A camera of 0.19 kg reads codes on the ground through a 70 mm hole in a robot's floor plate, and this part holds it centred there, steady while the robot drives; 100 are needed a year. With the datum on the hole's axis at the plate's upper face, the camera's top face must lie 83 mm up, with M4 threads at x 0, y ±13 mm; its body is 44 mm square, with a ring light 70 mm across below, and the plate has M4 threads at x ±12, y ±56 mm. A motor ends at y -70 mm, and beyond y 58 mm two electronics cases leave only x ±26 mm free.

The camera hangs from above, so its view through the hole stays open. A top-hat strap does that with one piece of 2 mm S235, laser-cut, bent feet first, and zinc-plated.

It is 85 mm high, which puts the underside of its top at 83 mm. The legs stand 88 mm apart inside, 9 mm clear of the ring light on each side and well outside the hole.

The strap is 40 mm wide, which leaves 6 mm to each electronics case. Its feet end 64 mm from the axis, 6 mm short of the motor. Each foot has two 4.5 mm holes, 24 mm apart, so the strap is held against twisting as well as rocking.

Two more holes, 26 mm apart in the top, take the camera's screws from above. All holes have clearance, which allows the camera to be centred over the hole before tightening.

CAD program (FreeCAD, mm):

```python
"""Camera strap, drawn a quarter turn round: its length runs along x here, but along y on the floor plate."""

import math
import FreeCAD as App
import Part
from FreeCAD import Vector

CLEAR = {3: 3.4, 4: 4.5, 5: 5.5, 6: 6.6, 8: 9, 10: 11}  # ISO 273 clearance holes
PLATE_T = 8
TRIM_T = 2
GROUND_GAP = 25
FLOOR_TOP = GROUND_GAP + PLATE_T
CAMERA_TOP = 118
CAMERA_SPAN = 92
CAMERA_STRAP_W = 40
CAMERA_FOOT = 16
CAMERA_SCREWS = (24, 112)
CAMERA_HOLES = 26
SIDES = (-1, 1)


def sin(angle):
    return math.sin(math.radians(angle))


def cos(angle):
    return math.cos(math.radians(angle))


def grid_of(pitch, centre=(0, 0)):
    """The corners of a rectangle; two points if one pitch is 0."""
    return sorted({(centre[0] + i * pitch[0] / 2, centre[1] + j * pitch[1] / 2) for i in SIDES for j in SIDES})


def drill(shape, diameter, points):
    """Holes along z, through all."""
    box = shape.BoundBox
    holes = [Part.makeCylinder(diameter / 2, box.ZLength + 2, Vector(x, y, box.ZMin - 1)) for x, y in points]
    return shape.cut(holes)


def line(x1, z1, x2, z2):
    return Part.makeLine(Vector(x1, 0, z1), Vector(x2, 0, z2))


def bend(x, z, radius, start):
    """A quarter circle about (x, z), from the start angle on."""
    points = [Vector(x + radius * cos(a), 0, z + radius * sin(a)) for a in (start, start + 45, start + 90)]
    return Part.Arc(*points).toShape()


def hat(width, height, length, foot, thickness):
    """A top-hat bracket standing on z = 0: width over its legs along x, and a foot outside each."""
    t = thickness
    leg = width / 2  # outer face of the leg
    top_x, top_z = leg - 2 * t, height - 2 * t  # centre of the upper bend
    foot_x, foot_z = leg + t, 2 * t  # centre of the lower bend
    end = foot_x + foot
    profile = Part.Wire([
        line(0, height, top_x, height),
        bend(top_x, top_z, 2 * t, 0),
        line(leg, top_z, leg, foot_z),
        bend(foot_x, foot_z, t, 180),
        line(foot_x, t, end, t),
        line(end, t, end, 0),
        line(end, 0, foot_x, 0),
        bend(foot_x, foot_z, 2 * t, 180),
        line(leg - t, foot_z, leg - t, top_z),
        bend(top_x, top_z, t, 0),
        line(top_x, height - t, 0, height - t),
        line(0, height - t, 0, height),
    ])
    profile.translate(Vector(0, -length / 2, 0))
    half = Part.Face(profile).extrude(Vector(0, length, 0))
    return half.fuse(half.mirror(Vector(0, 0, 0), Vector(1, 0, 0))).removeSplitter()


strap = hat(CAMERA_SPAN, CAMERA_TOP - FLOOR_TOP, CAMERA_STRAP_W, CAMERA_FOOT, TRIM_T)
strap = drill(strap, CLEAR[4], grid_of(CAMERA_SCREWS[::-1]) + grid_of((CAMERA_HOLES, 0)))

result = strap
Part.show(result)
```
